A small lever under an expulsion fuse has two tasks. While the fuse is whole, it locks the folding joint that holds the fuse tube up. When the fuse melts, it flips down, frees the joint and drags the broken tail out of the tube.

Datum: its pivot, a 6 mm pin; x forward, z up.
- It works in a fork 19 mm wide, whose roof is 8.5 mm above the pivot at the rear.
- On the pin are a sleeve, 14 mm long and 10 mm across, and a torsion spring, 14 mm wide and 14.4 mm across. The spring turns the front down with 0.37 N m.
- The tube's ferrule has a catch with its front face at x 14, from z 10 to z 14. In front of it the underside is at z 14. The catch pushes forward with 14 N.
- The fuse's tail, 4 mm thick, comes down at x 36 and is led back under the lever.
- At least 50° of flip.
- Outdoors, hot gas. 20,000 a year.

Hot gas and weather point to stainless steel. A channel bent from 1.5 mm sheet gives two bearings on the pin and room for the spring between them. It is 18 mm wide outside, 0.5 mm clear of the fork on each side, and 15 mm inside.

Each side rises into a finger that stands 0.2 mm in front of the catch and overlaps it by 4 mm. The fingers' tops meet the ferrule's underside, which sets the upper position. Each carries 7 N.

The floor runs forward as a tongue, 10.5 mm wide, to x 37. Its tip is bent up and notched, so the tail lies in the notch and cannot slip off sideways. At that length the spring pulls on the tail with 0.37 N m / 37 mm = 10 N.

The floor's rear end is the other stop. It meets the fork's roof after 65° of flip, when the fingers are well below the catch. One blank gives all of this.

The part in build123d (millimetres):

```python
"""Ejector."""

from build123d import *

PIVOT_Z = -223
STOP_X = 10
CATCH = 4
EJECTOR_T = 1.5
EJECTOR_W = 18
EJECTOR_TONGUE = 10.5
EJECTOR_Z = -8.5
EJECTOR_HEEL = -13
EJECTOR_PATH, EJECTOR_R, EJECTOR_HOLE = [(EJECTOR_HEEL, EJECTOR_Z), (29, EJECTOR_Z), (37, -4)], 6, 6.2
EJECTOR_SECTION = [(side * (EJECTOR_W - EJECTOR_T) / 2, z) for side, z in ((-1, 20), (-1, EJECTOR_Z), (1, EJECTOR_Z), (1, 20))]
NOTCH = [(0, -2.5), (-3, 0, 2), (0, 2.5)]  # for the link's tail
LOWER_Z = -209
FINGER_X, FINGER_TOP = STOP_X + CATCH + 0.2, LOWER_Z - PIVOT_Z
EJECTOR_SIDE = [(FINGER_X + 4, FINGER_TOP, 0.8), (FINGER_X, FINGER_TOP, 0.8), (FINGER_X, 6.5, 1), (-6.5, 6.5, 6)]


def outline(corners):
    """A polygon with rounded corners."""
    face = Face(Wire.make_polygon([corner[:2] for corner in corners]))
    for x, y, radius in (corner for corner in corners if len(corner) == 3):
        face = face.fillet_2d(radius, [face.vertices().sort_by_distance((x, y, 0))[0]])
    return face


def bent_strip(path, thickness, radius, width):
    """A strip along a path in XZ, with this inner radius at its bends."""
    with BuildPart() as strip:
        with BuildSketch(Plane.XZ):
            with BuildLine():
                FilletPolyline(path, radius=radius + thickness / 2)
            trace(line_width=thickness)
        extrude(amount=width / 2, both=True)
    return strip.part


rear, front = EJECTOR_SIDE[-1][0], EJECTOR_SIDE[0][0]
with BuildPart() as ejector:
    with Locations(Rot(0, 0, 90)):
        add(bent_strip(EJECTOR_SECTION, EJECTOR_T, EJECTOR_T, 60))
    with BuildSketch(Plane.XZ):  # sides with the latch fingers
        add(outline([(rear, -20), (front, -20), *EJECTOR_SIDE]))
        Circle(EJECTOR_HOLE / 2, mode=Mode.SUBTRACT)
    extrude(amount=EJECTOR_W, both=True, mode=Mode.INTERSECT)
    add(bent_strip(EJECTOR_PATH, EJECTOR_T, EJECTOR_R, EJECTOR_TONGUE))
    (x0, z0), (x1, z1) = EJECTOR_PATH[1:]
    with BuildSketch(Plane((x1, 0, z1), x_dir=(x1 - x0, 0, z1 - z0), z_dir=(z0 - z1, 0, x1 - x0))):
        add(outline(NOTCH))
    extrude(amount=EJECTOR_T, both=True, mode=Mode.SUBTRACT)

result = ejector.part
```
